- Links a robot's upper arm to its forearm.
- Datum: J3 axis; x along the forearm, y toward its axis, z toward the upper arm.
- J3 reducer: seat z 47, bore 182, twelve M10 on 203. Motor on the same axis: seat z −5, pilot 110, four M8 on 145.
- J4 gear case: face x 134, centred y 210, z 0. From there, M10 at y ±96, z −8 and y ±78, z 55; dowels 8 mm at y ±90, z 24. Its 100 mm square motor sits behind that face at z −70; a lead tube with a 36 mm collar opens on the J4 axis.
- Upper arm sweeps past z 110; its stop pin, on radius 158 and 52 mm across, reaches down to z 86, and its screw's head to z 81.6; it needs lugs at 349° and 47°.
- Lead entry: plate on a wall at z 75, M5 at x 66 ± 52, y 215 ± 34.
- Gripper's socket M16 × 1.5 and air union M14 × 1 on top.
- Loads: J3 3,000 N m peak; 760 N m at the gear case, and up to 2,300, the limit of J4's bearings, at a stop.
- 200 yearly, oil mist.

Two joints at right angles, with motors, leads and stops between them, call for a casting. Ductile iron takes the stop's blows, and sand moulding fits 200 a year.

A drum of 129 mm radius surrounds the J3 reducer. Its reducer and motor bores are cut in one clamping, since the motor's gear must run true in the reducer. The drum ends at z 107, 3 mm under the sweeping arm.

Above it stands a shell, open at the back: one core forms it, and the J4 motor has room there. The front wall is 22 mm thick, as it takes the gear case's load through four M10 screws; the other walls are about 14 mm. A stop pulls hardest sideways, where the screws stand 17 and 80 mm from the face's edge: 2,300 × 0.08 / 0.0134 is about 14 kN on a screw, and the aluminium gear case bears about 21 under a 16 mm head on an 11 mm hole, 106 mm² × 200 N/mm². So the screws are tightened to about 20 kN, not to the 50 that class 12.9 allows. A 110 mm gap in the front wall lets the motor and the leads through.

A 70 × 96 window under the entry plate passes the leads. The two stop lugs, 32 mm wide, grow from drum and wall.

CAD program (CadQuery, mm):

```python
"""Elbow housing."""

import math
import cadquery as cq

OFFSET = 210
J3_SWING = (-76, 190)  # from square to the upper arm
PITCH = {5: 0.8, 8: 1.25, 10: 1.5}
LEAD_IN = 0.8
STOCK = 3  # on cast faces that are machined
DRAFT = 1
CLAMP_D = 9  # holes that a casting is screwed to the machine's table by
DEPTH = {  # of blind threads and dowel holes in the castings
    "gear case screw": 16, "elbow dowel": 12, "zero pin": 6, "plug": 11, "elbow plate screw": 8.5}
CASE_THREAD, MOTOR_THREAD = 23, {8: 15, 12: 20}
PLUG_D = 10
PLUG_PITCH = 1
ZERO_D = 6  # a pair of holes across each joint takes the two pins of the mastering gauge when that axis stands at its zero
SOCKETS = {"Tool socket": (16, 1.5), "Air union": (14, 1)}  # threads

M130_PILOT, M130_PCD, M130_M = 110, 145, 8
M100_FRAME = 100
MEDIUM_BODY_D, MEDIUM_PCD, MEDIUM_N, MEDIUM_M, MEDIUM_SPIGOT = 182, 203, 12, 10, 26  # J3
MEDIUM_BACK = 52
POCKET = 5  # room behind a reducer's spigot
ELBOW_EARTH = [(-20, 155), (-20, 200)]
EARTH_BOSS = (16, 3)
LUG_R = 184
STOP_PINS = ((LUG_R, 0, 105), (158, -15, 88))  # meet the J2 and the J3 stops: radius, angle from the arm's length, height of the tip
J3_SEAT, ELBOW_R, ELBOW_Z, ELBOW_RECESS, ELBOW_SHROUD = 47, 129, (-25, 107), 196, 224
WALL_Z, WALL_T, FRONT_X, FRONT_T = 75, 14, 134, 22
WALL_TOP = 306
WALL_OUTLINE = [(-128, -20), (-98, 292), (-40, 292), (-30, WALL_TOP), (92, WALL_TOP), (106, 320)]
ELBOW_LUG_W, ELBOW_LUG_TOP, ELBOW_LUG_BEYOND = 32, 104, 18  # the J3 stops
ELBOW_WINDOW = (70, 96)
WINDOW_AT = (60, 230)
ELBOW_PLATE_AT = (66, 215)
ELBOW_PLATE_BOLTS = [(x, y) for x in (-52, 52) for y in (-34, 34)]
OUTLET_X, OUTLET_Z = 0, (5, 38)  # the gripper's socket and its air, on the housing's top
ELBOW_CLAMPS = [(x, y) for x in (-68, -42) for y in (175, 245)]
CASE_BOLTS = [(-96, -8), (96, -8), (-78, 55), (78, 55)]  # y and z from the J4 axis
CASE_DOWELS = [(-90, 24), (90, 24)]


def polar(r, angle):
    return r * math.cos(math.radians(angle)), r * math.sin(math.radians(angle))


def bolt_circle(pcd, n):
    return [polar(pcd / 2, (k + 0.5) * 360 / n) for k in range(n)]


def lean(height):
    return height * math.tan(math.radians(DRAFT))


def tapped(part, place, m, depth, points):
    """Blind threads down from a workplane; the drill goes three pitches further."""
    return (
        part.copyWorkplane(place)
        .pushPoints(points).hole(m, depth)
        .pushPoints(points).hole(m - PITCH[m], depth + 3 * PITCH[m])
    )


def turned(points):
    """The solid of revolution about z of points (radius, z)."""
    return cq.Workplane("XZ").polyline(points).close().revolve(360, (0, 0, 0), (0, 1, 0))


def outline(points, radii=()):
    """A flat shape through clockwise points; radii round its corners in turn."""
    shape = cq.Sketch().polygon([points[0], *points[::-1]])
    for (x, y), radius in zip(points, radii):
        if radius:
            shape = shape.reset().vertices(cq.selectors.NearestToPointSelector((x, y, 0))).fillet(radius)
    return shape.reset()


ELBOW_PAD_D = 172
ELBOW_LUGS = [270 - j3 + STOP_PINS[1][1] + way * ELBOW_LUG_BEYOND for j3, way in zip(J3_SWING, (1, -1))]  # their bearings
J3_PORTS = [(u, 0) for u in (-76, 76)]
MEDIUM_WALL = MEDIUM_BACK - MEDIUM_SPIGOT - POCKET
PLATE_SCREWS = [(ELBOW_PLATE_AT[0] + u, ELBOW_PLATE_AT[1] + v) for u, v in ELBOW_PLATE_BOLTS]
OUTLET_THREADS = (SOCKETS["Tool socket"], SOCKETS["Air union"])

back, top = ELBOW_Z
front = FRONT_X + STOCK + lean(WALL_Z - back)
pad = J3_SEAT - MEDIUM_BACK
inside = FRONT_X - FRONT_T
edge = [*WALL_OUTLINE, (front, OFFSET + 110), (front, OFFSET - 110), (ELBOW_R - 12, 20)]

wall_face = cq.Workplane("XY", origin=(0, 0, WALL_Z))
case_face = cq.Workplane("YZ", origin=(FRONT_X, OFFSET, 0))
seat_face = cq.Workplane("XY", origin=(0, 0, J3_SEAT))
motor_face = cq.Workplane(cq.Plane((0, 0, pad), (1, 0, 0), (0, 0, -1)))

# The wall, hollow from behind
elbow = (
    cq.Workplane("XY", origin=(0, 0, back))
    .placeSketch(outline(edge, (0, 14, 10, 10, 14, 14, 0, 0)))
    .extrude(WALL_Z - back, taper=DRAFT)
)
elbow = (
    elbow.faces(">Z").edges()
    .filter(lambda e: e.Center().x < FRONT_X and e.Center().y > OFFSET - 100)
    .fillet(6)
)
hollow = [
    (edge[0][0] + WALL_T + 6, 20),
    *((x + WALL_T + 2, y - WALL_T - 2) for x, y in edge[1:4]),
    (inside, WALL_TOP - WALL_T - 2),
    (inside, 20),
]
pocket = (
    cq.Workplane("XY", origin=(0, 0, back - 1))
    .placeSketch(outline(hollow, (0, 12, 12, 12, 12, 0)))
    .extrude(WALL_Z - WALL_T - back + 1)
    .cut(cq.Workplane("XY", origin=(0, 0, back - 2)).circle(ELBOW_R + 4).extrude(WALL_Z - back + 2))
)
elbow = elbow.cut(pocket)

# the way for the J4 motor and the cable tube
elbow = elbow.cut(
    cq.Workplane("YZ", origin=(FRONT_X, OFFSET, back))
    .box(M100_FRAME + 10, -4 * back, 2 * (FRONT_T + 6))
    .edges("|X").fillet(10)
)
elbow = elbow.cut(
    cq.Workplane("XY", origin=(*WINDOW_AT, 0))
    .box(*ELBOW_WINDOW, WALL_Z + 1, centered=(True, True, False))
    .edges("|Z").fillet(30)
)

# Earth bosses, J3 stops and the round housing
elbow = elbow.union(
    cq.Workplane("XY", origin=(0, 0, WALL_Z - WALL_T - EARTH_BOSS[1]))
    .pushPoints(ELBOW_EARTH)
    .circle(EARTH_BOSS[0] / 2)
    .extrude(EARTH_BOSS[1] + 1)
)
for bearing, root in zip(ELBOW_LUGS, (back, WALL_Z - 2)):
    height = ELBOW_LUG_TOP - root
    width = ELBOW_LUG_W + 2 * lean(height)
    elbow = elbow.union(
        cq.Workplane("XY", origin=(*polar(STOP_PINS[1][0] - ELBOW_LUG_W / 2, bearing), root))
        .slot2D(ELBOW_LUG_W + width, width, bearing)
        .extrude(height, taper=DRAFT)
    )
elbow = elbow.union(
    turned([(0, back), (ELBOW_R + lean(top - back), back), (ELBOW_R, top + STOCK), (0, top + STOCK)])
)
elbow = elbow.cut(cq.Workplane("XY", origin=(0, 0, top)).circle(ELBOW_R + 3).extrude(2 * STOCK))

# Both bores are cut in one clamping and gauged to H7. Both flanges are set in liquid gasket, and the room between them is filled with grease
pilot_r, body_r = M130_PILOT / 2, MEDIUM_BODY_D / 2
floor = J3_SEAT - MEDIUM_SPIGOT - POCKET
elbow = elbow.cut(
    turned([
        (0, back - 1),
        (ELBOW_RECESS / 2 + 4, back - 1),
        (ELBOW_RECESS / 2, pad + 3),
        (ELBOW_PAD_D / 2, pad + 3),
        (ELBOW_PAD_D / 2, pad),
        (pilot_r + LEAD_IN, pad),
        (pilot_r, pad + LEAD_IN),
        (pilot_r, floor),
        (body_r, floor),
        (body_r, J3_SEAT - LEAD_IN),
        (body_r + LEAD_IN, J3_SEAT),
        (ELBOW_SHROUD / 2, J3_SEAT),
        (ELBOW_SHROUD / 2, top + 10),
        (0, top + 10),
    ])
)
elbow = tapped(elbow, seat_face, MEDIUM_M, CASE_THREAD, bolt_circle(MEDIUM_PCD, MEDIUM_N))
elbow = tapped(elbow, motor_face, M130_M, MOTOR_THREAD[M130_M], bolt_circle(M130_PCD, 4))

# The gear case's face
elbow = elbow.cut(case_face.rect(2 * OFFSET, 2 * OFFSET).extrude(3 * STOCK))
elbow = tapped(elbow, case_face, 10, DEPTH["gear case screw"], CASE_BOLTS)
elbow = elbow.copyWorkplane(case_face).pushPoints(CASE_DOWELS).hole(8, DEPTH["elbow dowel"])  # H7

# Holes in the wall
elbow = elbow.copyWorkplane(wall_face).pushPoints(ELBOW_CLAMPS).hole(CLAMP_D, WALL_Z)
elbow = tapped(elbow, wall_face, 5, DEPTH["elbow plate screw"], PLATE_SCREWS)
elbow = elbow.copyWorkplane(wall_face).pushPoints(ELBOW_EARTH).hole(6, WALL_T + EARTH_BOSS[1] + 1)  # M6
for z, (d, _) in zip(OUTLET_Z, OUTLET_THREADS):
    outlet = cq.Plane((OUTLET_X, WALL_TOP - lean(z - back), z), (1, 0, 0), (0, *polar(1, DRAFT)))
    elbow = (
        elbow.copyWorkplane(cq.Workplane(outlet).workplane(offset=1))
        .circle(d / 2)
        .cutBlind(-WALL_T - 5)
    )

# Threads for grease plugs, drilled on through the wall
elbow = (
    elbow.copyWorkplane(motor_face)
    .pushPoints(J3_PORTS).hole(PLUG_D, DEPTH["plug"])
    .pushPoints(J3_PORTS).hole(PLUG_D - PLUG_PITCH, MEDIUM_WALL + 1)
)

zero = cq.Plane((*polar(ELBOW_R + STOCK, 225), top - 10), (0, 0, 1), (*polar(1, 225), 0))
elbow = (
    elbow.copyWorkplane(cq.Workplane(zero))
    .circle(ZERO_D / 2)
    .cutBlind(-DEPTH["zero pin"] - STOCK)  # H7
)

result = elbow
```
